Design the soft skirt that seals a pool cleaner to floor and walls while it slides. It turns freely on a round sole pad. With the floor as zero, the pad has a track of 123 mm root diameter between heights 13.3 and 17.3 mm, and a 131 mm lip below it. The owner pulls the skirt over that lip by hand.

The pump draws at least 80 l/min from under it, with up to 0.3 bar. It must hold on to a wall, but not pin the head down: keep the hold under 100 N at that flow. It has to ride over drain covers and steps and not mark a vinyl liner. Swept width 550 mm at most; stay below 30 mm in height, as the hood is above. Chlorine and sun, 30,000 a year.

TPU of about 80 Shore A, polyether grade, is soft on a liner and stretches the 5.6% that takes a 124 mm hole over the 131 mm lip. The inner rim is 3.6 mm thick, so it has 0.4 mm of play in the track.

From the rim a 2.6 mm sheet slopes down to the floor near radius 197. Seven lobes reach 228.5 mm and curl up 15 mm, to climb over edges; the valleys between them lie at 193 mm.

Fourteen slots of 18.5 × 7.5 mm limit the hold. Passing 80 l/min takes about 0.8 kPa, which over 0.117 m² is about 90 N.

Each lobe has a middle rib and two fins. The rib is slit from below, so its walls are 1.8 mm and it does not sink in moulding. Fine radial grooves line the underside. The mould parts through the sheet.

The part in build123d (millimetres):

```python
"""Disc."""

import math
from build123d import *

TRACK_Z = 13.3
TRACK_WIDTH = 4
DISC_R, DISC_HUB_R, DISC_FLAT_R, DISC_THICK, LOBE_RISE = 228.5, 77, 200, 2.6, 15
DISC_HOLE_R, DISC_PLAY = 62, 0.4
LOBES = 7
LOBE_EDGE = [(228.5, 0), (227.3, 20), (224.5, 35), (218, 44.5), (207, 50.5), (194.5, 58.5), (182, 71.5)]  # half a lobe, from its tip toward the valley
VALLEY_R = 193
SLOTS, SLOT_CIRCLE_R, SLOT_SIZE = 14, 95, (18.5, 7.5)
RIB_WIDTH, RIB_SLIT, RIB_CREST = 5.6, 2, [(120, 10), (125, 13.6), (134, 14.6), (150, 13.9), (175, 12.5), (200, 11.6), (214, 13.2), (227, 16.8)]
FIN_ROOT, FIN_TIP, FIN_THICK, FIN_CREST = (133, 20), (221, 33), 2.2, [(0, 9.3), (35, 8.7), (64, 8.7), (79, 10.5), (91, 14)]
FLUTES_UNDER, FLUTE_UNDER_SIZE = 84, (1.6, 0.6)
FAR = 300


def polar(radius, angle):
    return radius * math.cos(math.radians(angle)), radius * math.sin(math.radians(angle))


def turned(outline, plane=Plane.XY):
    """A solid of revolution about the plane's normal. Corners are (radius, height) or (radius, height, fillet)."""
    with BuildPart(mode=Mode.PRIVATE) as solid:
        with BuildSketch(Plane.XZ) as section:
            Polygon(*[c[:2] for c in outline])
            for r, z, radius in (c for c in outline if len(c) > 2):
                fillet(section.vertices().sort_by_distance((r, z, 0))[0], radius)
        revolve(axis=Axis.Z)
    return solid.part.solid().moved(plane.location)


def disc_line(lift):
    """The disc's section from its hub outward, lifted from the underside: a shallow cone, and the curl of the lobes."""
    hub = TRACK_Z + DISC_PLAY / 2
    radius = ((DISC_R - DISC_FLAT_R) ** 2 + LOBE_RISE ** 2) / (2 * LOBE_RISE)
    curl = [Vector(DISC_FLAT_R, radius) + Vector(*polar(radius - lift, a - 90)) for a in (0, 36, 72)]
    return [Vector(DISC_HUB_R, hub + lift), Vector(DISC_FLAT_R - 3, lift), *curl]


def disc_layer(low, high):
    """What lies between two such lines, all round."""
    with BuildPart(mode=Mode.PRIVATE) as layer:
        with BuildSketch(Plane.XZ):
            with BuildLine():
                a, b = disc_line(low), disc_line(high)
                for line in (a, b):
                    Polyline(*line[:3])
                    ThreePointArc(*line[2:])
                Line(a[0], b[0])
                Line(a[-1], b[-1])
            make_face()
        revolve(axis=Axis.Z)
    return layer.part


def disc_plan():
    """Seven lobes with a valley between each two."""
    half = [Vector(*p) for p in LOBE_EDGE]
    pitch = 360 / LOBES
    mirrored = [Vector(p.X, -p.Y).rotate(Axis.Z, pitch) for p in half[::-1]]
    edge = Edge.make_spline([*half, Vector(*polar(VALLEY_R, pitch / 2)), *mirrored], tangents=[(0, 1, 0), (*polar(1, 90 + pitch), 0)])
    return Face(Wire([edge.rotate(Axis.Z, k * pitch) for k in range(LOBES)]))


def blade(crest, thick, floor=-1):
    """A rib along x under its crest line, with draft."""
    top = max(z for _, z in crest) + 1
    side = Face(Wire([Edge.make_spline([(x, -10, z) for x, z in crest]),
                      *Wire.make_polygon([(crest[-1][0], -10, crest[-1][1]), (crest[-1][0], -10, floor), (crest[0][0], -10, floor), (crest[0][0], -10, crest[0][1])], close=False).edges()]))
    lean = (top - floor) * math.tan(math.radians(1.5))
    front = Face(Wire.make_polygon([(-5, -thick / 2 - lean / 2, floor), (-5, thick / 2 + lean / 2, floor), (-5, thick / 2 - lean / 2, top), (-5, -thick / 2 + lean / 2, top)]))
    return Solid.extrude(side, (0, 20, 0)) & Solid.extrude(front, (FAR, 0, 0))


def disc_slits(grow=0.0):
    """The middle rib of each lobe is a fold, open from below."""
    crest = [(r, z - 2.2 + grow) for r, z in RIB_CREST[2:-1]] + [(DISC_R + 2, LOBE_RISE - 0.5 + grow)]
    crest[0] = (crest[0][0] - grow, crest[0][1])
    return [blade(crest, RIB_SLIT + 2 * grow, -2).rotate(Axis.Z, k * 360 / LOBES) for k in range(LOBES)]


def disc_flutes():
    """Fine radial grooves in the underside."""
    start, end = disc_line(0)[:2]
    width, depth = FLUTE_UNDER_SIZE
    way = Vector(end.X - start.X, 0, end.Y - start.Y)
    at = Plane(Vector(start.X, 0, start.Y) + way * 0.02, (0, 1, 0), way)
    section = Face(Wire.make_polygon([at.from_local_coords(p) for p in ((-width, -depth), (width, -depth), (0, depth))]))
    return [Solid.extrude(section, way * 1.04).rotate(Axis.Z, (k + 0.5) * 360 / FLUTES_UNDER) for k in range(FLUTES_UNDER)]


hub = TRACK_Z + DISC_PLAY / 2
rim = hub + TRACK_WIDTH - DISC_PLAY
with BuildPart() as disc:
    add(disc_layer(0, DISC_THICK))
    add(turned([(DISC_HOLE_R, hub, 0.8), (DISC_HUB_R, hub), (DISC_HUB_R + 2, hub + 1), (DISC_HUB_R + 2, hub + 2), (DISC_HUB_R, rim), (DISC_HOLE_R, rim, 0.8)]))
    root, tip = Vector(*FIN_ROOT), Vector(*FIN_TIP)
    fin = Pos(root) * Rot(0, 0, math.degrees(math.atan2(tip.Y - root.Y, tip.X - root.X))) * blade(FIN_CREST, FIN_THICK)
    ribs = Compound([blade(RIB_CREST, RIB_WIDTH), fin, fin.mirror(Plane.XZ)]) & disc_layer(DISC_THICK / 2, 22)
    with PolarLocations(0, LOBES):
        add(ribs)
    add(Solid.extrude(disc_plan().translate((0, 0, -5)), (0, 0, rim + 5)), mode=Mode.INTERSECT)
    with BuildSketch():
        with PolarLocations(SLOT_CIRCLE_R, SLOTS):
            SlotOverall(*SLOT_SIZE, rotation=90)
    extrude(amount=rim + 2, mode=Mode.SUBTRACT)
    add(disc_slits() + disc_flutes(), mode=Mode.SUBTRACT)

result = disc.part
```
